- Seats a diamond hub blade on a spindle that runs at 40,000 rpm. One per saw, 100 a year.
- Datum: x = 0 is the blade's rear face, front positive.
- Blade: 55.56 mm across, 19.05 mm bore, hub 5 mm thick, 14 g.
- Shaft: taper from 12 mm at x = −10 to 10 mm at x = 6, where it ends, with a left-hand M5 thread in its end.
- Blade nut: left-hand M16 × 1, from x = 5 to 12.
- Room: the guard's opening is 39 mm wide from x = −14 to −4, and 60 mm in front of that, as far as the guard's cover at x = 18; the spindle's nose ends at x = −14.
- Seen from the front, the blade turns clockwise.
- Blades are changed from the front, and the free-running shaft must be held meanwhile.
- 80 N across the blade. Water and silicon slurry. A small sensing current passes from shaft to blade.

Blades come and go, and each must run true at once. The spigot is therefore ground 0.006 mm under the blade's bore. A blade can then sit at most 3 microns off centre, which at 14 g and 40,000 rpm shakes with 0.014 × 0.000003 × 4,189² = 0.7 N. The part is 420 stainless, turned, hardened and ground, so slurry and many changes don't wear the seat.

The blade's hub lies against a 37 mm flange. Behind it the mount narrows in a cone, which clears the guard's 39 mm opening by 2 mm. The spigot is 4.7 mm long, shorter than the hub, so the nut presses on the hub and not on the spigot.

Inside, the bore matches the shaft's taper. An M5 screw in a 10 mm recess draws it on, and 1 mm stays free beyond the shaft's end, so the taper always seats first. The M16 thread is left-handed, so the drag of the cut tightens the nut.

The nose has a 13 mm hexagon to hold the shaft. It is 14.6 mm over its rounded corners, and the nut slips over it.

CAD program (OpenSCAD, mm):

```openscad
// Blade mount. A socket on the hexagon of its nose holds the spindle while the nut or the mount's screw is turned.

$fn = 96;
eps = 0.01;

CLEAR = 5.5;  // M5 screw
BLADE_BORE = 19.05;
HUB_THICK = 5;
RUN_OUT = 2;
TAPER = [[6, -10], [5, 6]];  // radius and x at both ends
MOUNT_THREAD = 16;
MOUNT_END = 12;
MOUNT_FLANGE = 37;
MOUNT_SPIGOT = BLADE_BORE - 0.006;
MOUNT_RECESS = 10;
MOUNT_SHOULDER = HUB_THICK - 0.3;
MOUNT_NOSE = 17;
MOUNT_FLATS = 13;

seat = MOUNT_SPIGOT / 2;
thread = MOUNT_THREAD / 2;
shoulder = MOUNT_SHOULDER;
nose = MOUNT_THREAD / 2 - 0.7;

function arc(centre, r, start, end, steps = 24) =
    [for (k = [0 : steps]) let (a = start + (end - start) * k / steps) centre + r * [cos(a), sin(a)]];

// The thread's run-out is a round groove, 0.8 deep
groove = RUN_OUT / 2;
groove_centre = [thread - 0.8 + groove, shoulder + groove];
groove_angle = acos((groove_centre[0] - thread) / groove);

// Points of (radius, place along the axis)
profile = concat(
    [
        TAPER[0],
        [11, TAPER[0][1]],
        [MOUNT_FLANGE / 2, -3],
        [MOUNT_FLANGE / 2, 0],
        // run-out for the wheel
        [(BLADE_BORE - 0.55) / 2, 0],
        [(BLADE_BORE - 0.55) / 2, 0.9],
        [seat, 0.9],
        [seat, shoulder - 0.3],
        [seat - 0.3, shoulder],
        [thread, shoulder]
    ],
    arc(groove_centre, groove, 180 + groove_angle, 180 - groove_angle, 48),
    [
        [thread, MOUNT_END - 0.7],
        [nose, MOUNT_END],
        [nose, MOUNT_NOSE - 0.5],
        [nose - 0.5, MOUNT_NOSE],
        [MOUNT_RECESS / 2, MOUNT_NOSE]
    ],
    arc([MOUNT_RECESS / 2 - 0.6, 9 + 0.6], 0.6, 0, -90),
    [
        [CLEAR / 2, 9],
        [CLEAR / 2, 7],
        [TAPER[1][0], 7],
        TAPER[1]
    ]
);

module mount_hexagon() {
    circle(d = MOUNT_FLATS / cos(30), $fn = 6);
}

module mount() {
    // the axis of the profile lies along X
    rotate([90, 0, 90])
        difference() {
            rotate_extrude()
                polygon(profile);

            translate([0, 0, MOUNT_END])
                linear_extrude(MOUNT_NOSE - MOUNT_END + eps)
                    difference() {
                        square(MOUNT_THREAD, center = true);
                        mount_hexagon();
                    }
        }
}

mount();
```
